- Front one of two parallel plates forming the fixed jaw and handle of crimping pliers; 50,000 a year.
- Datum: main pivot, a 7.88 mm pin; +x toward the grip. A 5.88 mm journal turns at (50.5, 4.5).
- 3 mm rivets: (15.4, −8.6), (7, −21.8), (92.4, 12.5), (122.1, 17).
- A die rests on the edge 15–42 mm out, on a line tilted 15° and 7 mm below the pivot. Its M4 screw threads into this plate at (−25.3, −19.7).
- Open stop: a handle nose, 9.5 mm radius about (33.5, 17.5).
- A cover strip follows the lower edge: y = −26.7, 4 mm round about (8.6, −22.7), then rising 18.9°.
- Grip pocket: from (71.5, 17) at 8.5°, 104 mm deep. Near wall 2.5 mm below that line, diverging 0.5°; 10.2 mm across at 50 mm, 5.9 at 90. Catch window at 25–30 mm.
- Load per plate: 1.3 kN at 40.7 mm out; 4 kN if a solid object is crushed.

One flat blank can be jaw, pivot carrier and handle tang, so I use 2.5 mm C45, pierced and blanked, with shaved pivot holes, hardened to 48 HRC. The main hole is 7.93 mm, only 0.05 mm over its pin.

The die's force bends the nose about the inner end of its seat. There the plate is 16 mm deep, a section modulus of 107 mm³. Normal load gives 1.3 kN × 25 mm / 107 mm³, about 300 MPa. A 4 mm root radius keeps the local peak down. A crushed solid object gives about 930 MPa before that peak is added, and can yield the root; I accept this as the weak case.

The straight upper edge meets the handle's nose. The tang follows the grip pocket and carries a 0.8 mm barb, steep toward the mouth and ramped toward the tip, so it slides in and catches in the window.

The model, in CadQuery:

```python
"""Frame front."""

from math import acos, atan2, cos, degrees, radians, sin, tan
import cadquery as cq


def polar(radius, angle):
    return cq.Vector(radius * cos(radians(angle)), radius * sin(radians(angle)))


def heading(v):
    return degrees(atan2(v.y, v.x))


def tangents(arcs):
    """The straight edges that join arcs (centre, radius), taken anticlockwise; a negative radius is hollow."""
    arcs, lines = [(cq.Vector(centre), r) for centre, r in arcs], []
    for (p, r), (q, s) in zip(arcs, arcs[1:] + arcs[:1]):
        out = polar(1, heading(q - p) - degrees(acos((r - s) / (q - p).Length)))
        lines.append((p + out * r, q + out * s))
    return lines


def contour(arcs):
    """The closed outline of these arcs and their tangents."""
    lines = tangents(arcs)
    start = lines[0][0]
    outline = cq.Workplane("XY").moveTo(start.x, start.y)
    for (_, end), (following, _) in zip(lines, lines[1:] + lines[:1]):
        outline = outline.lineTo(end.x, end.y).tangentArcPoint(following, relative=False)
    return outline.close()


def on(plane, arcs):
    """Arcs laid out from a plane, which may be turned over."""
    return [(plane.toWorldCoords(centre), r) for centre, r in arcs][::round(plane.zDir.z)]


PLATE = 2.5
SNUG = 0.07  # the pins' holes in the outer plates are this much smaller
A = cq.Vector(0, 0)
D = cq.Vector(50.5, 4.5)
MAIN_D = 8
FRONT_JOURNAL_D = 6
FRAME_TILT = 15
FRAME_SEAT = cq.Plane((0, 0, 0), polar(1, FRAME_TILT), (0, 0, 1))
PUNCH_SEAT = -7
SCREW_X, SCREW_IN, SCREW_D = -29.5, 5.5, 4
PUNCH_SCREW = (SCREW_X, PUNCH_SEAT - SCREW_IN)
FIXED_GRIP = cq.Plane((71.5, 17, 0), polar(1, 8.5), (0, 0, -1))
GRIP_WALL = 2.5
CORE_DRAFT = 0.5
WAIST = (90, 211.9)
WAIST_R = 200
BARB_X = 25
BARB_L = 5
BARB_H = 0.8


def inner(x, r):
    """An arc on the tang's inner edge, which leans with the draft of the grip's pocket."""
    return (x, GRIP_WALL + x * tan(radians(CORE_DRAFT)) + r), r


TANG_END, TANG_R = 104, 2.7
TANG = [inner(TANG_END - TANG_R, TANG_R), (WAIST, -WAIST_R - 2.7), ((14.5, 17.4), 5), ((-11, 28.6), -5)]
RIVET_D = 3
ANCHOR, STRIP_RIVET = cq.Vector(15.4, -8.6), cq.Vector(7, -21.8)
TANG_RIVET_X = (20, 50)
TANG_RIVET_Y = 7.5
FRAME_RIVETS = [STRIP_RIVET, *(FIXED_GRIP.toWorldCoords((x, TANG_RIVET_Y)) for x in TANG_RIVET_X)]
EYE_R, BACK_Y, KNEE_R = 9, -26.7, 4
KNEE = cq.Vector(8.6, BACK_Y + KNEE_R)
ROOT_R = 4  # at the root of the die seat, where the bending stress is highest
THROAT = [((-10.4, -1), -1.2), ((-10.3, -3.4), 1), ((-15.4, PUNCH_SEAT + ROOT_R), -ROOT_R), ((-42, PUNCH_SEAT - 2.2), 2.2)]
FRAME = [(KNEE, KNEE_R), *on(FIXED_GRIP, [inner(-24, 10), *TANG]), ((11.3, 5.6), -3), (A, EYE_R), *on(FRAME_SEAT, THROAT), ((-26.5, BACK_Y + 5), 5)]


def barb(grip):
    """The barb that keeps a plate's grip on."""
    edge = inner(BARB_X, 0)[0][1]
    points = [(BARB_X, edge + BARB_H), (BARB_X, edge - BARB_H), (BARB_X + BARB_L / 2, edge - BARB_H), (BARB_X + 1.5 * BARB_L, edge + BARB_H)]
    return cq.Workplane("XY").polyline([grip.toWorldCoords(at) for at in points]).close().extrude(PLATE)


screw = FRAME_SEAT.toWorldCoords(PUNCH_SCREW)

result = (
    contour(FRAME)
    .pushPoints([A]).circle((MAIN_D - SNUG) / 2)
    .pushPoints([D]).circle(FRONT_JOURNAL_D / 2)
    .pushPoints([screw]).circle(SCREW_D / 2)
    .pushPoints([ANCHOR, *FRAME_RIVETS]).circle(RIVET_D / 2)
    .extrude(PLATE)
    .union(barb(FIXED_GRIP))
)
```
